Eight sealed cable feed-throughs, four for each of two machine legs, need an upright panel that a hand can reach from both faces. Each has an M16 × 1.5 thread 12 mm long behind an 18 mm hexagon flange; beyond that thread begins the M12 thread for the outgoing cable, and the plugs are 16 mm in diameter. The panel stands on a tray 6 mm thick, held from below by two M5 × 16 screws, 28 mm to each side of its middle. It must also take an M6 screw for an earth tag 11 mm wide. It sees only the force of tightening and pulling plugs, in a dry laboratory. Production is ten panels a year.

The feed-throughs screw straight into the panel, without nuts. It is 10 mm thick: that gives the M16 threads a good hold, yet leaves 2 mm of their 12 mm free, so the outgoing plug can seat fully. A 6061 blank cut by laser, then drilled and tapped in a jig, suits so few pieces.

The eight sockets stand in two rows of four at 28 mm pitch. That leaves 12 mm between 16 mm plugs for fingertips. The plate comes out at 116 × 60 mm, with 8 mm of metal outside the outer holes.

The two M5 threads enter the bottom edge 28 mm from the middle, midway between socket columns, with 2.5 mm of metal to each face. The M6 earth thread sits in the centre, between the four inner sockets. Paint is kept off under the tag and the sockets, so that they make contact.

The part in build123d (millimetres):

```python
"""Socket panel. Lies flat: y is its height, z its thickness."""

from build123d import *

PITCH = {4: 0.7, 5: 0.8, 6: 1, 8: 1.25, 10: 1.5, 16: 2}  # ISO 261, coarse
EARTH_SCREW = 6
PANEL_L, PANEL_H, PANEL_T, PANEL_SCREW, PANEL_TAP = 116, 60, 10, 5, 12  # the socket panel of the two front legs
SOCKET_PITCH, SOCKET_THREAD = 28, 16  # M16 x 1.5 for M12 feed-throughs
FLIP = Rot(180, 0, 0)


def square(x, y=None):
    return [(i * x, j * (y or x)) for i, j in ((1, 1), (-1, 1), (-1, -1), (1, -1))]


def spots(points, z, down=False):
    return Locations(*[Pos(x, y, z) * (FLIP if down else Pos()) for x, y in points])


BELOW = (Align.CENTER, Align.CENTER, Align.MAX)


def sink(d, mouth):
    Cone(d / 2, mouth / 2, (mouth - d) / 2, align=BELOW, mode=Mode.SUBTRACT)


def hole(d, depth, lead=0):
    Cylinder(d / 2, depth, align=BELOW, mode=Mode.SUBTRACT)
    if lead:
        sink(d, d + 2 * lead)


def tap_drill(d, depth, pitch=None):
    """Diameter and depth of the core hole for a blind thread."""
    pitch = pitch or PITCH[d]
    return round((d - pitch) * 10 + 0.01) / 10, depth + 2 * pitch


def tapped(d, depth, pitch=None):
    hole(d, depth)
    hole(*tap_drill(d, depth, pitch))


PANEL_SCREWS = [(x, PANEL_T / 2) for x in (-SOCKET_PITCH, SOCKET_PITCH)]
SOCKETS = [(x + side * SOCKET_PITCH, y + PANEL_H / 2) for side in (-1, 1) for x, y in square(SOCKET_PITCH / 2)]

with BuildPart() as panel:
    Box(PANEL_L, PANEL_H, PANEL_T, align=(Align.CENTER, Align.MIN, Align.MIN))
    with spots(SOCKETS, PANEL_T):
        hole(SOCKET_THREAD, PANEL_T)
    with spots([(0, PANEL_H / 2)], PANEL_T):
        hole(EARTH_SCREW, PANEL_T)
    with Locations(*[Pos(x, 0, z) * Rot(90, 0, 0) for x, z in PANEL_SCREWS]):
        tapped(PANEL_SCREW, PANEL_TAP)

result = panel.part
```
